The open end of a hoist motor needs a piece that carries the rotor's outer bearing and clamps the stator to the housing. The air gap is only 0.35 mm, so the bearing must run true to the core.

Distances are from the core's end face, outward. The core, 140 across, stands 5 mm out of a steel shell 146 across; the shell's faced end is the surface to clamp. Four M5 screws, tightened to 4 N m, come from the housing's threads on a 152 circle. The bearing is a 6202 (15 x 35 x 11), from 16 to 27, with a wave spring behind it, 1.5 high as fitted.

Winding heads fill the ring between radii 42.5 and 62, out to 22. Fan blades turn between radii 28 and 38, out to 15. The motor's cover leaves at least 33. Cooling air and the winding's leads must get out. 12,000 a year.

Air gap and clamping decide this part. It is an A380 die casting, and the register for the core and the bearing's seat are cut in one set-up, so they are true to each other.

- The register, 140.04 across, fits closely over the core's last 5 mm, and the foot rests on the shell's end.
- Each screw at 4 N m pulls about 4 / (0.2 x 0.005) = 4 kN. A ring 21 deep under the screw heads spreads this without twisting.
- Four arms, 22 wide and 5 thick, carry the hub across the winding heads, 5 mm clear of them. The windows between them let out air and leads, and give access to the screws.
- The hub, 42 across, reaches down inside the winding heads to 16, 1 mm short of the fan. Its 35 mm seat is 12.5 deep, for bearing and spring.
- The top is at 32, under the cover's 33.

The model, in FreeCAD:

```python
"""Motor support. A deep ring on the stator's end, which its four screws (set at 4 N m) cannot twist, and four arms that carry the outer bearing."""

import math
import FreeCAD as App
import Part
from FreeCAD import Vector

ROOM_DRAFT = 1.5
SHALLOW_DRAFT = 2.2
STOCK = 0.5  # left to machine on cast faces
CAST_R = 1
LEAD_IN = 0.6
BEARINGS = {6004: (20, 42, 12), 6007: (35, 62, 14), 6202: (15, 35, 11), 6207: (35, 72, 17), 6302: (15, 42, 13)}
END_BEARING_X = 179
STATOR_X = 77
STACK = 86
STATOR_D = 140
STATOR_END = STATOR_X + STACK
SUPPORT_FOOT, SUPPORT_SPIGOT, SUPPORT_TOP, WAVE_H = 16, 5, 32, 1.5
STATOR_SCREW_R = 76
REGISTER_D, STACK_PLAY = STATOR_D + 0.04, 0.5  # each end of the core has room for one more lamination
CLEAR = {3: 3.4, 4: 4.5, 5: 5.5, 6: 6.6, 8: 9}


def around(shape, start=0):
    """Four copies of a shape, spaced evenly about Z."""
    return [shape.rotated(Vector(0, 0, 0), Vector(0, 0, 1), start + turn) for turn in range(0, 360, 90)]


def polygon(points):
    """Corners (x, y), or (x, y, radius)."""
    corners = [Vector(p[0], p[1], 0) for p in points]
    bends = []
    for k, corner in enumerate(corners):
        if len(points[k]) == 2:
            bends.append((corner,))
            continue
        radius = points[k][2]
        back = (corners[k - 1] - corner).normalize()
        ahead = (corners[(k + 1) % len(corners)] - corner).normalize()
        half = back.getAngle(ahead) / 2
        reach = radius / math.tan(half)
        middle = corner + (back + ahead).normalize() * (radius / math.sin(half) - radius)
        bends.append((corner + back * reach, middle, corner + ahead * reach))
    edges = []
    for k, bend in enumerate(bends):
        edges.append(Part.LineSegment(bends[k - 1][-1], bend[0]).toShape())
        if len(bend) == 3:
            edges.append(Part.Arc(*bend).toShape())
    return Part.Wire(edges)


def turned(points):
    """Revolves a profile of (radius, z) about Z."""
    face = Part.Face(polygon(points)).rotated(Vector(0, 0, 0), Vector(1, 0, 0), 90)
    return face.revolve(Vector(0, 0, 0), Vector(0, 0, 1), 360)


def slope(angle):
    return math.tan(math.radians(angle))


def boss(d, foot, top, draft=SHALLOW_DRAFT):
    """A round cast boss, d across at the top and filleted at the foot."""
    r, under = d / 2 + abs(top - foot) * slope(draft), foot - math.copysign(1, top - foot)
    return turned([(0, under), (r + CAST_R, under), (r + CAST_R, foot), (r, foot, CAST_R), (d / 2, top), (0, top)])


def seated(d, start, end):
    """A bore with a lead-in."""
    lead = start + math.copysign(LEAD_IN, end - start)
    return turned([(0, start), (d / 2 + LEAD_IN, start), (d / 2, lead), (d / 2, end), (0, end)])


SUPPORT_HUB = END_BEARING_X - STATOR_END


def support_windows():
    """Cast pockets: drafted from the mouth, and filleted round the floor."""
    sections = []
    for z in (SUPPORT_TOP, SUPPORT_FOOT):
        inset = (SUPPORT_TOP - z) * slope(3)
        low, high, r = 11 + inset, 105 - inset, 23 - inset
        section = polygon([(low, low, r), (high, low, r), (high, high, r), (low, high, r)])
        sections.append(section.translated(Vector(0, 0, z)))
    window = Part.makeLoft(sections, True, True)
    floor = [e for e in window.Edges if e.CenterOfMass.z < SUPPORT_FOOT + 0.01]
    return around(window.makeFillet(CAST_R, floor))


def motor_support_casting():
    foot, ceiling = -SUPPORT_SPIGOT - STOCK, SUPPORT_TOP - 5
    ring = turned([(68.3, foot), (74.8, foot), (73, SUPPORT_TOP, 7), (0, SUPPORT_TOP), (0, ceiling), (67.1, ceiling, 2.5)])
    # the seam lies between the arms
    ring = ring.rotated(Vector(0, 0, 0), Vector(0, 0, 1), 45)
    body = ring.cut(support_windows())

    height = SUPPORT_FOOT - foot
    screw_boss = Part.makeCone(12.5 / 2, 12.5 / 2 - height * slope(ROOM_DRAFT), height, Vector(-STATOR_SCREW_R, 0, foot))
    body = body.multiFuse(around(screw_boss, 45) + [boss(42, ceiling, SUPPORT_HUB)]).removeSplitter()

    depth = SUPPORT_TOP - ceiling
    return body.cut(Part.makeCone(26 / 2, 26 / 2 - depth * slope(5), depth, Vector(0, 0, ceiling)))


part = motor_support_casting()

# face the foot
part = part.cut(Part.makeCylinder(100, 10, Vector(0, 0, -SUPPORT_SPIGOT - 10)))

stator_seat = seated(REGISTER_D, -SUPPORT_SPIGOT, STACK_PLAY)
rotor_seat = seated(BEARINGS[6202][1], SUPPORT_HUB, SUPPORT_HUB + BEARINGS[6202][2] + WAVE_H)  # ISO 15, H7
screw = Part.makeCylinder(CLEAR[5] / 2, SUPPORT_FOOT + SUPPORT_SPIGOT, Vector(-STATOR_SCREW_R, 0, -SUPPORT_SPIGOT))
part = part.cut([stator_seat, rotor_seat] + around(screw, 45))

result = part.removeSplitter()
Part.show(result)
```
